A gas balancer helps to lift our robot's lower arm. Its rod ends in an eye, and this pin joins that eye to an aluminium bracket on the arm.

From the bracket's flat face outward: the eye begins at 8 mm and ends at 28 mm. Its bore is 18 mm and its outside 38 mm. In the face, on the pin's axis, there is an M10 thread, 20 mm long. Beyond the eye, a loose cap of 28 mm diameter closes the end and keeps the eye on.

The balancer pushes square to the pin with 1,200 N, and the eye swings slowly as the arm moves through 200 degrees. It must not be pinched. Rain gets to it. One per robot, 12 a year.

The pin has to hold the eye off the bracket, let it swing, and pass the side load into a flat face. It is turned from 303 stainless, which machines easily and needs no coating in the rain.

A 10.5 mm bore runs right through, so one M10 screw clamps cap, pin and bracket together. The journal is 17.94 mm in the 18 mm eye. It is 20.4 mm long for a 20 mm eye, so the clamped cap leaves the eye 0.4 mm free. The pressure is 1,200 / (17.94 × 20) = 3.3 MPa.

The collar against the bracket is 32 mm wide and 7.8 mm long. The load acts 18 mm out, which makes 21.6 N m. The collar's face is 31 mm across inside its chamfer, with the 10.5 mm bore in it, so its edge begins to open when the clamp force falls below 21.6 N m / 4.3 mm = 5 kN. Slip asks for more: the screw is loose in the bore, so friction alone carries the side load, and at a coefficient of 0.15 that takes 1,200 / 0.15 = 8 kN. A countersunk M10 screw of A2-70 stainless, tightened to 35 N m, clamps with about 13 kN, so the joint stays closed and does not slip.

The part in CadQuery (millimetres):

```python
"""Middle pin."""

import cadquery as cq

BEAM_W = 142
HORN_T = 20
MIDDLE_W = -104
EYE_BORE = 18
EYE_W = 20
MIDDLE_REACH = BEAM_W - HORN_T + MIDDLE_W - EYE_W / 2


def balancer_pin(reach):
    return (
        cq.Workplane("XY")
        .circle(32 / 2)
        .extrude(reach - 0.2)
        .faces("<Z").edges().chamfer(0.5)
        .faces(">Z").edges().chamfer(3)
        .faces(">Z").workplane()
        .circle((EYE_BORE - 0.06) / 2)
        .extrude(EYE_W + 0.4)
        .faces(">Z").edges().chamfer(0.5)
        .faces(">Z").workplane()
        .hole(10.5)
    )


result = balancer_pin(MIDDLE_REACH)
```
